A small warehouse cart has a rim round its deck. Two identical pieces form it, and this is one of them. Datum: the deck's centre, at the top of the chassis rails; x forward, z up.

- Its ends butt against its twin at y = 0.
- It crosses one rail twice, near the rail's two ends. The rail is 30 mm wide and runs along x at y = 130. Its top is at z = 0 and it ends at x = ±385.
- A steel deck plate of 720 x 560 mm, with 50 mm cut corners, rests on it at z = 25.
- Guards stand outside, so stay within x = ±410 and y = ±340.
- When the loaded arm on the deck swings sideways, the plate presses with about 1.4 kN, spread along one long side.
- Hands and cartons touch it. Floors are damp.
- 40 a year.

The 25 mm between rails and plate sets the tube's diameter. I take 25 x 2 mm tube in S235, which welds easily to the rails and is coated with them.

A closed loop can't be formed on a tube bender, but this open U can: two bends of 60 mm radius, 2.4 times the diameter. The tube's centre line runs at x = ±370, so it lands on the rail just inside its ends. The long side runs at y = 280, under the plate's edge.

The plate's cut corners leave 620 mm of its edge on the tube. Taken as a simple beam of 740 mm with the load on its middle 620, the long side sees 1,400 x (740 / 4 - 620 / 8) = 150 N·m. The tube's section modulus is 770 mm³, which gives 195 MPa against a yield of 235. The round corners leave nothing sharp at shin height. Both ends are cut square, so the halves meet in a plain butt weld.

The part in build123d (millimetres):

```python
"""Deck hoop. Here z = 0 is the tube's centre line, 12.5 above the top of the rails."""

from build123d import *

ON = (Align.CENTER, Align.CENTER, Align.MIN)
G18 = 9.728  # air ports, ISO 228 G1/8
PITCH = {3: 0.5, 4: 0.7, 5: 0.8, 6: 1, 8: 1.25, 10: 1.5, 12: 1.75, 16: 1.5, 36: 1.5, G18: 0.907}  # M16 and M36 are fine threads
COUNTERSINK = 13.6  # takes ISO 10642 M6
LEAD = 0.5  # lead-in of seats and shaft ends
DECK_X = 370
DECK_Y = 280
DECK_BEND = 60
DECK_TUBE = (25, 2)
DECK_PATH = [(DECK_X, 0), (DECK_X, DECK_Y), (-DECK_X, DECK_Y), (-DECK_X, 0)]


def drill(bores):
    """Sinks the holes into the part being built. Blind threads and seats are drilled deeper than they are finished."""
    for b in bores:
        with Locations(Plane(b.at, z_dir=b.along).location):
            Cylinder(b.d / 2, b.depth, align=ON, mode=Mode.SUBTRACT)
            if b.blind and b.kind in ("tap", "ream"):
                Cylinder(pilot_d(b) / 2, pilot_depth(b), align=ON, mode=Mode.SUBTRACT)
            if b.kind == "countersink":
                Cone(COUNTERSINK / 2, 1, COUNTERSINK / 2 - 1, align=ON, mode=Mode.SUBTRACT)
            if b.kind == "ream":
                Cone(b.d / 2 + LEAD, b.d / 2 - LEAD, 2 * LEAD, align=ON, mode=Mode.SUBTRACT)


def pilot_d(b):
    return round((b.d - {"tap": PITCH.get(b.d), "ream": 0.2 if b.d < 10 else 0.3}.get(b.kind, 0)) * 20) / 20


def pilot_depth(b):
    return b.depth + (3 * PITCH[b.d] if b.kind == "tap" else 1 if b.kind == "ream" else 0)


def bent(path, d, wall=0, bores=()):
    with BuildPart() as tube:
        with BuildSketch(Plane(path @ 0, z_dir=path % 0)):
            Circle(d / 2)
            if wall:
                Circle(d / 2 - wall, mode=Mode.SUBTRACT)
        sweep(path=path)
        drill(bores)
    return tube.part


def cornered(points, radius):
    with BuildLine() as path:
        FilletPolyline(*points, radius=radius)
    return path.wire()


result = bent(cornered(DECK_PATH, DECK_BEND), *DECK_TUBE)
```
